Close the top of a welded spray tank that is filled by hand and has a hatch for its suction valve.

Requirements, with x across, y lengthways, and the origin on the tank's centreline:
- The tank's rim runs from y = -225 to 133. Its end walls have their inner faces at x = ±139.
- A filler neck with a 60 mm spigot is joined at (78, 86).
- A reinforcing ring lies underneath at (-98, 84): 78 mm outside, 52 mm bore, with six M4 threads on a 66 mm circle, the first toward +x.
- A 26 mm suction valve passes through the hatch.
- Inside pressure reaches 50 mbar. The liquid is corrosive and splashes against the underside.
- The joints must be liquid-tight.
- Quantity: four a year.

A flat plate is enough here if it can take the pressure. At 2 mm thick and 278 mm between the end walls, 50 mbar bends it at about 0.42 × 0.005 × 278² / 2² = 41 MPa, before the openings. Neck and ring stiffen those once they are welded on. Stainless 304 resists the liquid and suits that welding.

The blank is 278 × 358 mm, so it lies on the rim and fits between the end walls, where it can be welded all round. It is cut by laser in one set-up, with no folds.

The filler hole is 60.2 mm, which locates the neck's spigot for welding. The hatch opening matches the ring's 52 mm bore, so no step catches the valve on its way out. Six 4.5 mm holes let the hatch screws through to the ring's threads, since 2 mm of sheet would give an M4 screw less than three turns.

The model, in CadQuery:

```python
"""Tank top."""

import math
import cadquery as cq

CLEARANCE = {2: 2.4, 2.5: 2.9, 3: 3.4, 4: 4.5, 5: 5.5, 6: 6.6, 8: 9.0}
TANK_HALF = 142
TANK_SIDE_T = 3
TANK_T = 2
TANK_FOLDS = [(133, 100), (145, 0), (55, -96), (-50, -96), (-225, 28), (-225, 100)]  # 15 L
FILLER_AT = (78, 86)
FILLER_BORE = 54
HATCH_AT = (-98, 84)
HATCH_SCREW_R = 33
HATCH_BORE = 52


def polar(radius, angle):
    return radius * math.cos(math.radians(angle)), radius * math.sin(math.radians(angle))


def ring_of(radius, count, start=0):
    return [polar(radius, start + 360 * k / count) for k in range(count)]


def shifted(spots, by):
    return [(x + by[0], y + by[1]) for x, y in spots]


HATCH_SCREWS = ring_of(HATCH_SCREW_R, 6)

top = (
    cq.Workplane("XY", origin=(0, TANK_FOLDS[-1][0], 0))
    .rect(2 * (TANK_HALF - TANK_SIDE_T), TANK_FOLDS[0][0] - TANK_FOLDS[-1][0], centered=(True, False))
    .extrude(TANK_T)
    .faces(">Z")
    .workplane(origin=(0, 0, TANK_T))
    .pushPoints([FILLER_AT])
    .hole(FILLER_BORE + 2 * 3.1)
    .pushPoints([HATCH_AT])
    .hole(HATCH_BORE)
    .pushPoints(shifted(HATCH_SCREWS, HATCH_AT))
    .hole(CLEARANCE[4])
)

result = top
```
